- Carries the upper end of the left rear damper and the upper suspension arm of a small tracked snow vehicle; 50 a year.
- Datum: x rearward from the rear axle, y outward from the centre plane, z up from the ground (mm).
- Gearbox side: flat face at y 25, top at z 163, two M4 through bolts at x ±14, z 156.
- Upper arm: 6.35 mm hinge pin along x at y 38, z 141. The arm's boss is 49.4 long, 13.5 across, centred at x -1, and swings.
- Damper: M5 bolt along x at y 68.2, z 244.4; the damper's middle is at x 32. A 3 mm cross plate lies between damper and tower, its front face at x 17, with an M4 screw at y 57, z 221. It ties the tower to its mirror image on the right.
- Bulkhead: front face at x 38, M4 screw at y 29.5, z 154.5.
- A controller fills y under 29, from z 168 to 209, ahead of x -4.
- Loads: damper 350 N, up and 20.5° inward; arm 220 N inward.
- Wet snow, -20 °C.

The five interfaces don't lie in one plane, and only 50 towers are needed. That points to sintered PA12, which needs no tool and allows an open frame.

A 9 mm thick rail lies on the gearbox and takes both through bolts. Two 10 mm lugs under it hold the hinge pin, with 0.3 mm of play to the arm on each side. Their holes are drilled to 6.4 mm, so the pin slides in without rattling.

Two round legs, 9.6 and 9.4 mm thick, start 59 mm apart along the rail and meet at the damper's head. The damper pushes at x 32, behind both feet, so the rear leg takes all of its upward 328 N and a little more: 345 N, or about 5 MPa of direct stress. Thinner diagonals stop the legs from bending fore and aft.

Inward bending is the larger load: 328 N x 30 mm + 123 N x 91 mm = 21 N m about the feet. With both dampers loaded, the cross plate holds the heads apart. With one loaded, the two towers share the moment, and as the plate also keeps the heads upright, about 5 N m reaches each tower's feet. On the two legs' 168 mm³ that is 31 MPa, or 36 MPa with the direct stress, against about 48 MPa for sintered PA12. A 7.4 mm strut on the rear leg's inner side helps, and isn't counted. Without the cross plate the legs would break, so the car must not run without it. The legs stand outside the controller.

The head is 12 mm thick, with a 5.2 mm hole for the damper's bolt. The room in front of it is cleared to 13 mm across for the nut. Screws into the head and the rail's end form their own threads.

The part in CadQuery (millimetres):

```python
"""Left rear tower."""

from math import acos, atan2, cos, degrees, dist, hypot, radians, sin, tan
import cadquery as cq


def polar(r, angle, centre=(0, 0)):
    return centre[0] + r * cos(radians(angle)), centre[1] + r * sin(radians(angle))


def bearing_of(a, b):
    """The direction from a to b in their plane, in degrees."""
    return degrees(atan2(b[1] - a[1], b[0] - a[0]))


CLEAR = {2.5: 2.9, 3: 3.4, 4: 4.5, 5: 5.5, 6: 6.6}  # ISO 273, medium
SHEET = 3.04
DAMPER_L = 186
BUSH_JOURNAL = 8.4
BUSH_SPACER = 7.8
PIN_SNUG = 6.4
BOSS_D = 13.5
PIN_SPAN = dict(long=100, upper=70, outer=40)
CASE_HALF = 25
CASE_TOP = 163
CASE_BOLTS = ((-14, 156), (14, 156))
R_LOWER_PIN = (33, 82)
R_OUTER_PIN = (156, 65)
R_UPPER_PIN = (38, 141)
R_LOWER_X, R_UPPER_X = -52, -36
BULKHEAD_X = (38, R_LOWER_X + PIN_SPAN["long"])
R_UPPER_LUG = 10
R_LOWER_ANGLE = bearing_of(R_LOWER_PIN, R_OUTER_PIN)
R_DAMPER_X, R_DAMPER_LEAN, R_EYE = 32, 20.5, (101, 2)
TOWER_RAIL_Y, BRACE_SCREW = 34, (57, 221)
BRACE_X = R_DAMPER_X - BUSH_JOURNAL / 2 - BUSH_SPACER - SHEET
HOOP_TOP = (29.5, 154.5)


def on_arm(pin, angle, station):
    """Where a point that is given along and above an arm lies in (y, z)."""
    return polar(hypot(*station), angle + bearing_of((0, 0), station), pin)


R_DAMPER_EYE = on_arm(R_LOWER_PIN, R_LOWER_ANGLE, R_EYE)
R_DAMPER_TOP = polar(DAMPER_L, 90 + R_DAMPER_LEAN, R_DAMPER_EYE)


def tangents(discs):
    """For a band that runs anticlockwise round discs (u, v, r): the direction of its outward normal on each straight."""
    return [
        bearing_of(a, b) - degrees(acos((a[2] - b[2]) / dist(a[:2], b[:2])))
        for a, b in zip(discs, discs[1:] + discs[:1])
    ]


def wrap(discs, x0, x1):
    """The plate inside that band, drawn in (y, z), from x0 to x1."""
    normals = tangents(discs)
    band = cq.Workplane("YZ", origin=(x0, 0, 0))
    for k, (u, v, r) in enumerate(discs):
        before = normals[k - 1]
        turn = (normals[k] - before) % 360
        start, crown, end = (polar(r, before + f * turn, (u, v)) for f in (0, 0.5, 1))
        band = band.lineTo(*start) if k else band.moveTo(*start)
        band = band.threePointArc(crown, end)
    return band.close().extrude(x1 - x0)


def rod(a, b, d):
    a, b = cq.Vector(*a), cq.Vector(*b)
    return cq.Workplane(cq.Plane(origin=a, normal=b - a)).circle(d / 2).extrude((b - a).Length)


def tube(a, p, b, d, bend):
    """A round member along a line with a bent corner at p."""
    a, p, b = cq.Vector(*a), cq.Vector(*p), cq.Vector(*b)
    back, on = (a - p).normalized(), (b - p).normalized()
    half = back.getAngle(on) / 2
    start = p + back * (bend / tan(half))
    crown = p + (back + on).normalized() * (bend / sin(half) - bend)
    end = p + on * (bend / tan(half))
    path = cq.Wire.assembleEdges([
        cq.Edge.makeLine(a, start),
        cq.Edge.makeThreePointArc(start, crown, end),
        cq.Edge.makeLine(end, b),
    ])
    return cq.Workplane(cq.Plane(origin=a, normal=p - a)).circle(d / 2).sweep(path, transition="transformed")


def hollow(point, profile):
    """The cutter for a round hole along x, given as (diameter, x from the point)."""
    points = [(profile[0][1], 0), *((x, d / 2) for d, x in profile), (profile[-1][1], 0)]
    return cq.Workplane("XY", origin=point).polyline(points).close().revolve(360, (0, 0, 0), (1, 0, 0))


def drilled(x, y, z, d, depth):
    return cq.Workplane("YZ", origin=(x, y, z)).circle(d / 2).extrude(-depth)


def piloted(point, size, depth):
    """The pilot hole for a screw that forms its own thread in nylon."""
    return hollow(point, [(0.8 * size, -depth), (0.8 * size, -0.6), (size + 0.2, 0)])


def pin_hole(y, z, x0, x1, d):
    return hollow((x0, y, z), [(d + 1, 0), (d, 0.5), (d, x1 - x0 - 0.5), (d + 1, x1 - x0)])


def make_rear_tower():
    (pin_y, pin_z), (top_y, top_z) = R_UPPER_PIN, R_DAMPER_TOP
    lugs = (
        (R_UPPER_X, R_UPPER_X + R_UPPER_LUG),
        (R_UPPER_X + PIN_SPAN["upper"] - R_UPPER_LUG, R_UPPER_X + PIN_SPAN["upper"]),
    )
    part = (
        cq.Workplane("XY", origin=(R_UPPER_X, CASE_HALF, 149.5))
        .box(BULKHEAD_X[0] - R_UPPER_X, TOWER_RAIL_Y - CASE_HALF, CASE_TOP - 0.5 - 149.5, centered=False)
        .edges("|Y")
        .fillet(2)
    )
    for span in lugs:
        part = part.union(wrap([(pin_y, pin_z, BOSS_D / 2), (pin_y + 1, 153, 5.5), (30, 153, 3.5)], *span))
    head = [(top_y, top_z, 7.5), (top_y - 6, top_z + 7, 5), (BRACE_SCREW[0] - 3, BRACE_SCREW[1], 9)]
    part = (
        part.union(wrap(head, BRACE_X - 12, BRACE_X))
        .union(tube((-30, 38.5, 153), (-6, 51, 204), (BRACE_X - 7, top_y - 6, top_z + 5), 9.6, 40))
        .union(rod((29, 38.5, 153), (BRACE_X - 6, 53, 217), 9.4))
        .union(rod((-15, 46, 184), (27.5, 40.5, 163), 6.8))
        .union(rod((19.6, 46.5, 188), (-24, 41.5, 165.5), 6.4))
        .union(rod((33, 30, 160), (BRACE_X - 4.4, 50, 216), 7.4))
    )
    for span in lugs:
        part = part.cut(pin_hole(pin_y, pin_z, *span, PIN_SNUG))
    case_bolts = (
        cq.Workplane("XZ", origin=(0, CASE_HALF, 0))
        .pushPoints(CASE_BOLTS)
        .circle(CLEAR[4] / 2)
        .extrude(-10)
    )
    part = (
        part.cut(case_bolts)
        .cut(drilled(BRACE_X, top_y, top_z, 5.2, 30))
        .cut(drilled(BRACE_X - 12, top_y, top_z, 13, 20))
        .cut(piloted((BRACE_X, *BRACE_SCREW), 4, 12))
        .cut(piloted((BULKHEAD_X[0], *HOOP_TOP), 4, 12))
    )
    # Pieces are drawn for the right side; the left one is the mirror image.
    return part.mirror("XZ")


result = make_rear_tower()
```
